This housing holds the right-angle gears that turn one wheel of a mobile robot, and it swivels with the steering. Datum: where the vertical steering axis meets the axle's line (x).

- Above: a steering shaft with a 34 mm spigot that reaches down to z = 23. Its 55 mm flange seats at z = 54, with four M4 screws on a 43 mm circle and a 4 mm dowel at y = 21.5.
- Both ends: bearing covers with 34 mm spigots and 48 mm flanges seating at x = ±32, each with four M3 screws on a 41 mm circle.
- Inside: two mitre gears, 32.1 mm across, one on each axis, in grease.
- The wheel's inner face is at x = 43. The ground is at z = −50, and 20 mm must stay free above it.
- Loads: 1,500 N horizontally at the axle, and 14 N m of steering torque.
- 12 a year.

The gears mesh properly only if the two bores meet square and at the right height. One solid block of 6061-T6 gives that: the outline is milled, then each bore is cut from its own face.

Both bores are 34 mm. That passes the 32.1 mm gears and fits all three spigots. The upright bore stops 8.5 mm above the axle, where it is already open to the cross bore.

The block is 64 × 55 × 81 mm, and its underside clears the ground by 23 mm. Strength doesn't set these sizes: 1,500 N × 54 mm at the top joint gives about 3 MPa. The given faces fix the length and the top, and the width matches the 55 mm flange. The screw circles then leave 2 mm of metal between the M3 threads and the bore, and 2.5 mm beside the M4.

A 4.1 mm hole takes the dowel, which clocks the housing to the shaft. Edges along y have 4 mm chamfers, and each rear edge has two small notches. Black anodising protects the outside, with the fits masked.

The model, in CadQuery:

```python
"""Drive housing. Origin on the axle's line, where the steering axis meets it; the axle runs along x."""

import math
import cadquery as cq

EDGE = 0.4  # chamfer on turned and bored edges
POINT = 140  # drill point
PITCH = {3: 0.5, 4: 0.7, 5: 0.8, 6: 1, 8: 1.25, 20: 1, 22: 1}
CORE = {3: 2.5, 4: 3.3, 5: 4.2, 6: 5, 8: 6.8}
CORNERS = [(-1, -1), (1, -1), (1, 1), (-1, 1)]  # signs that place the four notches: side (y), then lower or upper (z)
WHEEL_D = 100
AXLE_Z = WHEEL_D / 2
HOUSING_LENGTH, HOUSING_WIDTH, HOUSING_Z, HOUSING_TOP, HOUSING_CHAMFER = 64, 55, 23, 104, 4
HOUSING_NOTCH, HOUSING_NOTCH_PITCH = (6.35, 4, 3), 42  # height, reach and depth of two notches in each rear edge
HOUSING_BORE, SPIGOT_BORE_END = 34, 8.5  # the upright bore ends that far above the axle
COVER_CIRCLE = 41
COVER_THREAD = 7
NECK_CIRCLE = 43
NECK_THREAD = 11
DOWEL_DEPTH = 8
DOWEL_SLIP = 4.1


def circle_of(diameter, count, start=0):
    """Evenly spaced places on a pitch circle."""
    return [(diameter / 2 * math.cos(a), diameter / 2 * math.sin(a)) for a in (math.radians(start + 360 * n / count) for n in range(count))]


COVER_SCREWS, NECK_SCREWS = (circle_of(d, 4, 45) for d in (COVER_CIRCLE, NECK_CIRCLE))

FACE = HOUSING_LENGTH / 2


def drilled_depth(size, depth):
    """A blind thread is drilled three pitches deeper than it is tapped."""
    return depth + 3 * PITCH[size]


def point_of(d):
    return d / 2 / math.tan(math.radians(POINT / 2))


def tapped(size, depth):
    """A blind metric thread down from the origin, with its drilled end."""
    deep = drilled_depth(size, depth)
    return (
        cq.Workplane("XZ")
        .polyline([(0, 0), (size / 2, 0), (size / 2, -depth), (CORE[size] / 2, -depth), (CORE[size] / 2, -deep), (0, -deep - point_of(CORE[size]))])
        .close()
        .revolve(360, (0, 0), (0, 1))
        .val()
    )


def tapped_holes(plane, places, size, depth):
    """Blind threads at places on a plane, into the material behind it."""
    hole = tapped(size, depth)
    return cq.Workplane(plane).pushPoints(places).eachpoint(lambda loc: hole.moved(loc), True)


HOUSING_NOTCHES = [(sy * HOUSING_WIDTH / 2, (HOUSING_Z + HOUSING_TOP + sz * HOUSING_NOTCH_PITCH) / 2 - AXLE_Z) for sy, sz in CORNERS]

top = HOUSING_TOP - AXLE_Z
housing = (
    cq.Workplane("XY", origin=(0, 0, HOUSING_Z - AXLE_Z))
    .box(HOUSING_LENGTH, HOUSING_WIDTH, HOUSING_TOP - HOUSING_Z, centered=(True, True, False))
    .edges("|Y")
    .chamfer(HOUSING_CHAMFER)
)
housing = (
    housing.faces(">X")
    .workplane(origin=(FACE, 0, 0))
    .hole(HOUSING_BORE)
    .faces("<X or >X")
    .edges("%CIRCLE")
    .chamfer(EDGE)
)
housing = (
    housing.faces(">Z")
    .workplane(origin=(0, 0, top))
    .circle(HOUSING_BORE / 2)
    .cutBlind(SPIGOT_BORE_END - top)
    .faces(">Z")
    .edges("%CIRCLE")
    .chamfer(EDGE)
)
for s in (-1, 1):
    cover_face = cq.Plane(origin=(s * FACE, 0, 0), xDir=(0, 1, 0), normal=(s, 0, 0))
    housing = housing.cut(tapped_holes(cover_face, COVER_SCREWS, 3, COVER_THREAD))
neck_face = cq.Plane(origin=(0, 0, top), xDir=(1, 0, 0), normal=(0, 0, 1))
housing = housing.cut(tapped_holes(neck_face, NECK_SCREWS, 4, NECK_THREAD))
housing = (
    housing.faces(">Z")
    .workplane(origin=(0, 0, top))
    .pushPoints([(0, NECK_CIRCLE / 2)])
    .hole(DOWEL_SLIP, DOWEL_DEPTH)
)
notches = (
    cq.Workplane("YZ", origin=(-FACE, 0, 0))
    .pushPoints(HOUSING_NOTCHES)
    .slot2D(2 * HOUSING_NOTCH[1], HOUSING_NOTCH[0])
    .extrude(HOUSING_NOTCH[2])
)

result = housing.cut(notches)
```
